Our robot's compartment closes with a curved door that turns about the robot's upright axis, 95 degrees to the right. Guests see it first, and it must hide the load.

Radii are from that axis, heights from the floor. The opening is up to 297 mm wide, and its sill is at 632. The panel under the sill has its inner face at radius 194.5. The jambs' inner faces lie at radius 196. Below, a track has its floor at 615 and an upright wall whose outer face is at radius 186.5, up to 630. Above, the cap arches in from radius 194.7 at height 855 to height 912.5 at radius 112. The door hangs from a steel carrier at height 909, with M4 threads on radius 97 at −25, 0 and +25 degrees from the middle. Lock and switches stand inside radius 78; elsewhere under the sweep nothing is above 892.

Allow a 50 N push from a guest. 3,000 a year.

Polycarbonate survives knocks, and moulded in black it is glossy without paint. The wall is 3 mm throughout.

A door that turns inside fixed jambs must be a surface of revolution. The face is a cylinder of radius 192, which leaves 4 mm to the jambs and 2.5 mm to the panel under the sill. From height 855 it curves in under the cap to a flat roof at 909, where three 4.2 mm holes meet the carrier; the close holes place the door. The roof stops at radius 85, clear of lock and switches.

It spans 104 degrees, with the edges trimmed to 300 mm across, so it covers the opening.

The lower edge is at 618, 3 mm above the track's floor. Pushed inward, the door meets the track's wall after 2.5 mm, so the carrier doesn't take the 50 N alone.

An upright face and a level roof have no common draft. Drawn at 45 degrees between the two, both leave the mould freely. The three upright holes lie askew to that draw, so they are drilled afterwards.

The model, in build123d:

```python
"""Door."""

from functools import cache
from math import cos, radians, sin
from build123d import *

DOOR_R = 192
DOOR_HALF = 52
DOOR_Z, DOOR_TOP, DOOR_HUB_R, DOOR_W, DOOR_WALL = 618, 909, 85, 300, 3
DOOR_SHOULDER = [(DOOR_R, 855), (187.5, 880), (173, 893), (147, 903), (112, DOOR_TOP)]  # radius, height
CLOSE = {4: 4.2, 6: 6.2}  # where a screw places the door
DOOR_SCREW_R = 97
DOOR_SCREW_ANGLES = (-25, 0, 25)
UP = (Align.CENTER, Align.CENTER, Align.MIN)
DOWN = (Align.CENTER, Align.CENTER, Align.MAX)


def polar(r, angle):
    return r * cos(radians(angle)), r * sin(radians(angle))


def pegs(plane, points, d, length, mode=Mode.ADD):
    """Cylinders that stand on a plane, or hang under it if the length is negative."""
    with Locations(plane):
        with Locations(*points):
            Cylinder(d / 2, abs(length), align=UP if length > 0 else DOWN, mode=mode)


def holes(plane, points, d, depth):
    pegs(plane, points, d, depth, Mode.SUBTRACT)


@cache
def door_skin(inset, foot=DOOR_Z - 60, flare=0, pinch=0):
    """flare widens it at the foot; pinch draws it in at the knee, where the shoulder starts."""
    (knee_r, knee_z), *dome = [(r - inset * cos(radians(a)), z - inset * sin(radians(a))) for (r, z), a in zip(DOOR_SHOULDER, (0, 30, 60, 75, 90))]
    with BuildPart() as skin:
        with BuildSketch(Plane.YZ):
            with BuildLine():
                shoulder = Spline((knee_r - pinch, knee_z), *dome, tangents=(((flare + pinch) / (foot - knee_z), 1), (-1, 0)))
                Polyline(shoulder @ 1, (0, DOOR_TOP - inset), (0, foot), (knee_r + flare, foot), shoulder @ 0)
            make_face()
        revolve(axis=Axis.Z)
    return skin.part


def door_sector(inset=0):
    """The door's share of the full round."""
    with BuildPart() as sector:
        with BuildSketch(Plane.XY.offset(DOOR_Z + inset)):
            with Locations((0, -inset)):
                Polygon((0, 0), polar(900, -90 - DOOR_HALF), polar(900, -90 + DOOR_HALF), align=None)
            Circle(DOOR_HUB_R + inset, mode=Mode.SUBTRACT)
        extrude(amount=700)
    return sector.part


def from_door(r, angles):
    """Points on a circle, in degrees from the middle of the door toward +x."""
    return [polar(r, a - 90) for a in angles]


DOOR_SCREWS = from_door(DOOR_SCREW_R, DOOR_SCREW_ANGLES)
drilled = True

with BuildPart() as door:
    add(door_skin(0))
    add(door_sector(), mode=Mode.INTERSECT)
    Box(DOOR_W, 2 * DOOR_W, 1000, align=UP, mode=Mode.INTERSECT)  # bevels the leading edges
    add(door_skin(DOOR_WALL), mode=Mode.SUBTRACT)
    if drilled:
        holes(Plane.XY.offset(DOOR_TOP), DOOR_SCREWS, CLOSE[4], -2 * DOOR_WALL)

result = door.part
```
